Design the piece that passes clamping force through one cheek of a drone's arm hinge, so that the cheek itself isn't bent. Distances are from the hinge's middle plane: the moving knuckle's bronze rim, 8 to 10.8 mm in diameter, lies at 7 mm, and the cheek runs from 8.7 to 13 mm with a 7 mm bore. A 5 mm pivot pin passes through and steps down to M4 at 12 mm, and conical washers outside the cheek, 4.3 mm in the bore and 9 mm across, press inward with 2,200 N. The rim rubs with up to 1.8 N m as the arm folds, and the piece must not turn with it; a flat wall of the hinge stands 6.2 mm from the pin's axis, parallel to it. It works outdoors in dust, and 900 are needed a year.

The force has to reach the knuckle while the cheek stays unloaded, so this is a sliding sleeve with a flange inside. It is 6.3 mm long overall and stands 0.3 mm proud of the cheek, so the washers bear on it and not on the cheek.

The flange is 1.5 mm thick in a 1.7 mm space, which leaves 0.2 mm to slide. It is 10.8 mm across to match the bronze rim. On one side it runs out into a square tail that stops 0.04 mm short of the flat wall, and that keeps it from turning without a key or pin.

I turn it from 303 stainless and mill the tail. The body is 6.96 mm in the 7 mm bore. Its chamfered end has about 12 mm² of face, so 2,200 N gives some 180 MPa on average, below the steel's yield of about 240 MPa; the washers bear first on the edge of the bore, which may bed in a little. Stainless also gives the bronze a hard face that doesn't rust.

The model, in FreeCAD:

```python
"""Pivot sleeve. Origin on the pin's axis in the flange's rubbing face, 7 from the hinge's middle plane; z runs outward through the cheek, the tail toward -x.
Slides in one cheek; the tail of its flange lies on the bridge, the hinge's flat wall, so that it can't turn. Through it the pivot's nut and conical
washers press the knuckle onto the other cheek: 2200 N on two rims at radius 4.7 give 3.5 N m, against 3.1 of a level arm's weight."""

from math import cos, radians, sin
import FreeCAD as App
import Part
from FreeCAD import Vector

FOLD_STOP = 97                  # the knuckle's heel meets the bridge of the hinge base
KNUCKLE_R = 5.5                 # knuckles and lugs; the two halves meet at x = KNUCKLE_R
CHEEK_GAP = 14
CHEEK_W = 26
SLEEVE_LENGTH, SLEEVE_FLANGE = (CHEEK_W - CHEEK_GAP) / 2 + 0.3, 1.5     # the pressure sleeve stands proud of its cheek
BRIDGE_X = -KNUCKLE_R * (1 - cos(radians(FOLD_STOP))) / sin(radians(FOLD_STOP))
PIVOT_D = 5
BUSH_D = 7
BUSH_FLANGE_D = 10.8
RUNNING_PLAY = 0.04

r = BUSH_FLANGE_D / 2
tail = BRIDGE_X + RUNNING_PLAY
corner = 1
mid = corner * (1 - cos(radians(45)))       # from the tail's sides to the middle of its corner arcs

flange = Part.Wire([edge.toShape() for edge in (
    Part.Arc(Vector(0, -r, 0), Vector(r, 0, 0), Vector(0, r, 0)),
    Part.LineSegment(Vector(0, r, 0), Vector(tail + corner, r, 0)),
    Part.Arc(Vector(tail + corner, r, 0), Vector(tail + mid, r - mid, 0), Vector(tail, r - corner, 0)),
    Part.LineSegment(Vector(tail, r - corner, 0), Vector(tail, -r + corner, 0)),
    Part.Arc(Vector(tail, -r + corner, 0), Vector(tail + mid, -r + mid, 0), Vector(tail + corner, -r, 0)),
    Part.LineSegment(Vector(tail + corner, -r, 0), Vector(0, -r, 0)),
)])
flange = Part.Face(flange).extrude(Vector(0, 0, SLEEVE_FLANGE))

sleeve = Part.makeCylinder((BUSH_D - RUNNING_PLAY) / 2, SLEEVE_LENGTH)
sleeve = sleeve.makeChamfer(0.3, [e for e in sleeve.Edges if e.CenterOfMass.z > SLEEVE_LENGTH - 0.01])
sleeve = flange.fuse(sleeve).removeSplitter()
sleeve = sleeve.cut(Part.makeCylinder(PIVOT_D / 2, SLEEVE_LENGTH + 2, Vector(0, 0, -1)))

result = sleeve
Part.show(result)
```
